Lower half of the suction fan in a robot vacuum: it holds the motor and leads 2 l/s to the exhaust. Datum: the motor's mounting face, on its axis, z up.

- Motor: hangs below. Boss 6 mm across; M2 threads at (±8.5, 0), which our M2x3 screws may enter by 1.5 mm. Screw heads are 1.6 mm high.
- Impeller: 50 mm across, underside at z = 2.2, relieved to 3.6 between radii of 2.5 and 11.2.
- Posts: tops at z = 0, at (29.2, 10.6), (-2.9, 33), (-31.8, -14.8) and (3.3, -37.9), each with a spigot of 4.2 x 1.2 mm. Screws of 2.6 mm come from above.
- A cover closes the top at z = 11.1.
- The robot's centre is at (-52, 30). Its shell has an inner radius of 107.6 mm about that point. Exhaust slots span 35 mm there, centred in the direction -30°.
- A flat wall stands 33.2 mm from the axis, square to the direction 150°.

100,000 a year.

The flat wall limits how far a spiral can grow on that side, so the scroll opens away from it. Three arcs take it from 27 mm at the tongue, 2 mm outside the impeller, to 34 mm at the outlet. It passes the wall with about 0.8 mm to spare.

The duct runs straight along x, 26 mm wide and 9.7 mm high. At 2 l/s that is about 8 m/s. It ends on an arc just inside the shell, where its mouth spans about 30 of the slots' 35 mm; the slots at one end get little air.

The floor is 1.4 mm thick, with small seats raised to 1.5 mm under the motor's screws. So an M2x3 enters by exactly 1.5 mm, and its head ends at 3.1 mm, inside the impeller's relief. Four 6.6 mm columns fit over the spigots, and the long screws clamp cover and housing together.

It is moulded in ABS, stiff enough to hold the impeller's gaps. All walls draw upward, so the tool needs no slides.

The part in OpenSCAD (millimetres):

```openscad
// Fan housing. Heights are above the floor that the robot sweeps: the motor's mounting face, z = 0 in the brief, lies at FAN_H.

$fn = 96;
eps = 0.01;

WALL = 1.6;
THIN = 1.4;  // the housing's floor
DRAFT = 1;
LEAST_DRAFT = 0.5;
COVE = WALL / 2;
LEAD_IN = 0.3;
BIG_SCREW = 2.6;
CLEAR = 0.3;  // clearance holes over the screw
BODY_R = 110;
FAN_X = 60;
FAN_TURN = 30;  // the duct is turned toward the middle of the rear
FAN_H = 28.2;
FAN_WALL_H = 39.3;
TONGUE_R = 27;
SCROLL_R = 29;
OUTLET_R = 34;
DUCT_W = 26;
DUCT_END_R = 107.2;
NOSE_R = 2.5;
FAN_EARS = [[29.2, 10.6], [-2.9, 33], [-31.8, -14.8], [3.3, -37.9]];
FAN_EAR_D = 6.6;
SPIGOT_D = 4.2;
M300_BOSS_D = 6;
M300_SCREW_R = 8.5;
MOTOR_SCREW_SEAT = 1.5;
SIDES = [-1, 1];

function polar(r, degrees) = r * [cos(degrees), sin(degrees)];

// Points along an arc, without its last one.
function arc(centre, r, from, to, steps) =
    [for (i = [0 : steps - 1]) centre + polar(r, from + (to - from) * i / steps)];

// A round boss or core pin: d across at start, narrowing toward end.
module peg(d, start, end, lean) {
    h = abs(end - start);
    tip_r = d / 2 - h * tan(lean);
    translate([0, 0, min(start, end)])
        cylinder(h = h, r1 = end > start ? d / 2 : tip_r, r2 = end > start ? tip_r : d / 2);
}

// A straight hole up from start to end, with a lead-in at its mouth.
module bore(d, start, end, lead = LEAD_IN) {
    rotate_extrude()
        polygon([
            [0, start - eps],
            [d / 2 + lead + eps, start - eps],
            [d / 2, start + lead],
            [d / 2, end + eps],
            [0, end + eps]
        ]);
}

// A volute of three arcs that opens into a straight duct along x.
function scroll_outline(grow) =
    let (
        outlet = OUTLET_R + grow,
        first = TONGUE_R - SCROLL_R,
        second = first - SCROLL_R + OUTLET_R,
        side = DUCT_W - OUTLET_R + grow,
        far = BODY_R - FAN_X + DUCT_W,
        nose_y = DUCT_W - OUTLET_R + NOSE_R,
        nose = [sqrt(pow(TONGUE_R + NOSE_R, 2) - pow(nose_y, 2)), nose_y],
        nose_angle = atan2(nose[1], nose[0])
    )
    concat(
        arc([0, 0], TONGUE_R + grow, nose_angle, 0, 6),
        arc([first, 0], SCROLL_R + grow, 0, 180, 90),
        arc([second, 0], outlet, 180, 270, 45),
        [[second, -outlet], [far, -outlet], [far, side]],
        arc(nose, NOSE_R - grow, 270, 180 + nose_angle, 16)
    );

// The scroll's outline raised from start, narrowing toward end, with a fillet of radius tip round its end.
module raised(grow, start, end, tip = 0) {
    up = sign(end - start);
    end_grow = grow - abs(end - start) * tan(DRAFT);
    steps = 12;
    rim = tip == 0 ? [[end_grow, end]] : [
        for (i = [0 : steps])
            let (a = DRAFT + (90 - DRAFT) * i / steps)
            [end_grow - tip * (tan(45 - DRAFT / 2) - cos(a)), end - up * tip * (1 - sin(a))]
    ];
    layers = concat([[grow, start]], rim);
    last = len(layers) - 1;
    rising = [for (i = [0 : last]) layers[up > 0 ? i : last - i]];
    n = len(scroll_outline(grow));

    polyhedron(
        points = [for (layer = rising) for (p = scroll_outline(layer[0])) [p[0], p[1], layer[1]]],
        faces = concat(
            [[for (i = [0 : n - 1]) i]],
            [for (k = [0 : last - 1]) for (i = [0 : n - 1])
                let (j = (i + 1) % n)
                [k * n + i, (k + 1) * n + i, (k + 1) * n + j, k * n + j]],
            [[for (i = [0 : n - 1]) last * n + n - 1 - i]]
        ),
        convexity = 6
    );
}

// Trims the duct to the inside of the shell.
module duct_end(start, end) {
    translate(polar(FAN_X, 180 - FAN_TURN))
        peg(2 * DUCT_END_R, start, end, LEAST_DRAFT, $fn = 360);
}

module shell() {
    difference() {
        intersection() {
            union() {
                raised(WALL + 0.1, FAN_H, FAN_WALL_H);
                for (ear = FAN_EARS)
                    translate(ear) peg(FAN_EAR_D, FAN_H, FAN_WALL_H, LEAST_DRAFT);
            }
            duct_end(FAN_H - eps, FAN_WALL_H + eps);
        }
        raised(0.1, FAN_WALL_H + eps, FAN_H + THIN, tip = COVE);
    }
}

module housing() {
    difference() {
        union() {
            shell();
            for (side = SIDES)
                translate([side * M300_SCREW_R, 0])
                    peg(4.6 + 2 * eps, FAN_H + THIN - eps, FAN_H + MOTOR_SCREW_SEAT, 45);
        }
        for (ear = FAN_EARS)
            translate(ear) {
                peg(SPIGOT_D + 0.3, FAN_H - eps, FAN_H + THIN, 5);
                peg(BIG_SCREW + CLEAR + 0.2, FAN_WALL_H + eps, FAN_H + THIN - eps, LEAST_DRAFT);
            }
        bore(M300_BOSS_D + 0.1, FAN_H, FAN_H + THIN);
        for (side = SIDES)
            translate([side * M300_SCREW_R, 0])
                peg(2.3, FAN_H - eps, FAN_H + MOTOR_SCREW_SEAT + eps, 0);
    }
}

housing();
```
